Two sprung rockers under a delivery robot's deck need end stops both ways. Each stop is a bought rubber buffer, 16 mm across and 8 high with a 12 mm long M6 stud. This part holds it down from the deck.

Measured from the rocker's pivot:
- the deck's underside is 127 mm above; an M6 screw comes through it and reaches 11 mm below;
- one post stands 32 mm ahead, where the rocker's flat top is 40 above the pivot;
- one stands 50 mm behind, where the top is 36 above;
- the rocker should swing between 10 and 13 degrees each way before its top meets the buffer's far edge.

A coil spring of 29 mm bore surrounds the rear post, from the deck down to the rocker's top. With the rocker level, its axis is 2 mm behind the post's. A moving 32 mm round foot passes with its axis 30 mm from the front post's. Worst load is 750 N along the post, the whole loaded robot on one stop. Needed: 12,000 a year.

One length for both places saves a second part, so I look for one that suits both swings. At 70 mm, the buffer's face hangs 127 - 70 - 8 = 49 mm above the pivot. The rocker then stops at 11.5 degrees in front and 11.9 behind, both inside the range.

The diameter is 16, the same as the buffer, so the rubber is backed over its whole face but for the 0.5 mm chamfer. That leaves 6 mm to the moving foot and, with the rocker level, 4.5 mm inside the spring. The spring's lower end moves with the rocker, though: 8.5 mm forward by the rear stop, and 6 mm back by the front one. That uses up the gap, so near either stop the coil rubs on the buffer. It is soft enough to give way, and the stops still work, but the rubber's side will scuff. Load hardly matters: 750 N on the 173 mm² round the thread is 4 MPa. At the buffer's far edge, 8 mm off the axis, it adds 6 N m on 390 mm³, which makes about 20 MPa in all. Aluminium bar is therefore enough.

The bar is faced, chamfered 0.5 and tapped M6 at both ends. Threads 15 deep take the 12 mm stud and the screw from the deck. With both ends alike, it can't be fitted upside down.

The part in build123d (millimetres):

```python
"""Stop post. Hangs from the deck, with a rubber stop for the rocker. Its lower end is at z = 0, 57 mm above the rocker's pivot."""

from math import radians, tan
from build123d import *

LEAD_IN = 0.5
END_THREAD, END_DRILL = 15, 19
PILLAR_D = 16
STOP_POST_L = 70
X, Y, Z = Vector(1, 0, 0), Vector(0, 1, 0), Vector(0, 0, 1)
UP = (Align.CENTER, Align.CENTER, Align.MIN)
CUT = Mode.SUBTRACT


def facing(x, y, z, way, across=None):
    """A place whose z axis points that way."""
    return Plane((x, y, z), x_dir=across or (Y if way.X else X), z_dir=way).location


TAP_DRILL = {3: 2.5, 4: 3.3, 5: 4.2, 6: 5, 8: 6.8}


def rods(places, d, z0, z1, mode=Mode.ADD, draft=0):
    """A round along each place's z, d across at z0; with draft it narrows toward z1."""
    ends = sorted([(z0, d / 2), (z1, d / 2 - abs(z1 - z0) * tan(radians(draft)))])
    with Locations(*[at * Pos(0, 0, ends[0][0]) for at in places]):
        if draft:
            Cone(ends[0][1], ends[1][1], abs(z1 - z0), align=UP, mode=mode)
        else:
            Cylinder(d / 2, abs(z1 - z0), align=UP, mode=mode)


def rod(d, z0, z1, mode=Mode.ADD, draft=0):
    rods([Location()], d, z0, z1, mode, draft)


def tapped_ends(z0, z1, d):
    ends = [facing(0, 0, z0, -Z), facing(0, 0, z1, Z)]
    rods(ends, d, 0, -END_THREAD, CUT)
    rods(ends, TAP_DRILL[d], 0, -END_DRILL, CUT)


d = PILLAR_D
length = STOP_POST_L

with BuildPart() as bar:
    rod(d, 0, length)
    chamfer(bar.edges().filter_by(GeomType.CIRCLE), LEAD_IN)
    tapped_ends(0, length, 6)

result = bar.part
```
